The job is the small driving gear at the end of a gearbox's input shaft, with no bearing beyond it. Measure from the mouth of the shaft's socket.
- Socket: 17 mm bore, 37 mm deep, with a 5 mm keyway 2.3 mm deep that stops at 33 mm.
- Mating wheel: 61 teeth, module 1.5, 15° left-hand helix, profile shift −0.4, centres 57.46 mm, ratio 4.69. Its face lies from 2 to 27 mm outside the socket.
- 26.5 Nm at 1,440 rpm, both directions.
- Under full load the shaft lets the gear tilt by about 0.03 mm across the face.
- Permanent fit in the socket.
- Oil splash. Hobbing is available, tooth grinding isn't. 3,000 a year.

The ratio makes it 13 teeth, few enough to be undercut at standard proportions, so they are shifted by +0.4. That also matches the wheel's −0.4.

Teeth and shank are one piece of 20MnCr5, turned, hobbed and carburised on the teeth. The root circle is 17.6 mm and the shank 17 mm, so the hob can run out over the shank without cutting it. The teeth are 28 mm long and overlap the wheel at both ends.

Because the gear tilts, both flanks are eased along a parabola, from nothing at the free end to 0.035 mm at the shank. The hob cuts this in the same pass.

The shank is 34 mm long with 0.022 mm interference and a 5 x 5 x 25 key. The key alone would see 26.5/0.0085 = 3.1 kN, about 78 MPa. The last 6 mm taper, so the key finds its keyway before the fit grips.

The part in CadQuery (millimetres):

```python
"""Helical pinion. The mouth of the shaft's socket is at z = 186: the teeth lie below it, the shank above."""

from math import acos, atan, cos, degrees, pi, radians, sin, tan
import cadquery as cq

MODULE, HELIX, SHIFT, BACKLASH = 1.5, 15, 0.4, 0.12
Z_HELICAL = 13
HELICAL_FROM = 158
MESH_FROM = 159
LEAD_RELIEF = 0.035  # the overhung pinion tilts under load, so both its flanks are eased toward the shank
SHANK_KEY = (5, 5, 25, 3, 2.3)
SHANK_FIT = 0.022
INPUT_NOSE = 186
SHANK_D = 17
SHANK_END = 220
SHANK_KEY_AT = 205.5


def pitch_radius(teeth):
    return MODULE * teeth / 2 / cos(radians(HELIX))


def helical_twist(teeth, hand, length):
    return hand * degrees(tan(radians(HELIX)) / pitch_radius(teeth)) * length


def helical_section(teeth, shift, hand, z, relief=0):
    """Involute teeth of 20 degrees; a tooth lies on x where the mesh begins."""
    pitch, pressure = pitch_radius(teeth), atan(tan(radians(20)) / cos(radians(HELIX)))
    base, root, tip = pitch * cos(pressure), pitch + MODULE * (shift - 1.25), pitch + MODULE * (shift + 1)
    half = (pi / 2 + 2 * shift * tan(radians(20))) / teeth - BACKLASH / 4 / pitch + tan(pressure) - pressure - relief / base

    def point(r, side, tooth):
        roll = acos(min(base / r, 1))
        a = 2 * pi * tooth / teeth + side * (half - tan(roll) + roll) + radians(helical_twist(teeth, hand, z - MESH_FROM))
        return r * cos(a), r * sin(a)

    radii = [root + (tip - root) * k / 5 for k in range(6)]  # the hob rounds the roots
    section = cq.Workplane("XY", origin=(0, 0, z))
    for k in range(teeth):
        section = (
            section.spline([point(r, -1, k) for r in radii])
            .threePointArc(point(tip, 0, k), point(tip, 1, k))
            .spline([point(r, 1, k) for r in reversed(radii)])
            .threePointArc(point(root, 0, k + 0.5), point(root, -1, k + 1))
        )
    return section.close().val()


def shank_profile():
    """The long lead lets the key enter its keyway before the fit grips."""
    r = (SHANK_D + SHANK_FIT) / 2
    return [(r, INPUT_NOSE), (r, SHANK_END - 6), (r - 0.5, SHANK_END)]


def lead_relief(z):
    return LEAD_RELIEF * ((z - HELICAL_FROM) / (INPUT_NOSE - HELICAL_FROM)) ** 2


teeth = cq.Solid.makeLoft(
    [helical_section(Z_HELICAL, SHIFT, 1, z, lead_relief(z)) for z in range(HELICAL_FROM, INPUT_NOSE + 1, 4)]
)
shank = (
    cq.Workplane("XZ")
    .polyline([(0, INPUT_NOSE), *shank_profile(), (0, SHANK_END)])
    .close()
    .revolve(360, (0, 0, 0), (0, 1, 0))
)
keyway = (
    cq.Workplane("YZ", origin=(SHANK_D / 2 - SHANK_KEY[3], 0, SHANK_KEY_AT))
    .slot2D(SHANK_KEY[2], SHANK_KEY[0], 90)
    .extrude(SHANK_KEY[1])
)
pinion = cq.Workplane(obj=teeth).union(shank).cut(keyway)

result = pinion
```
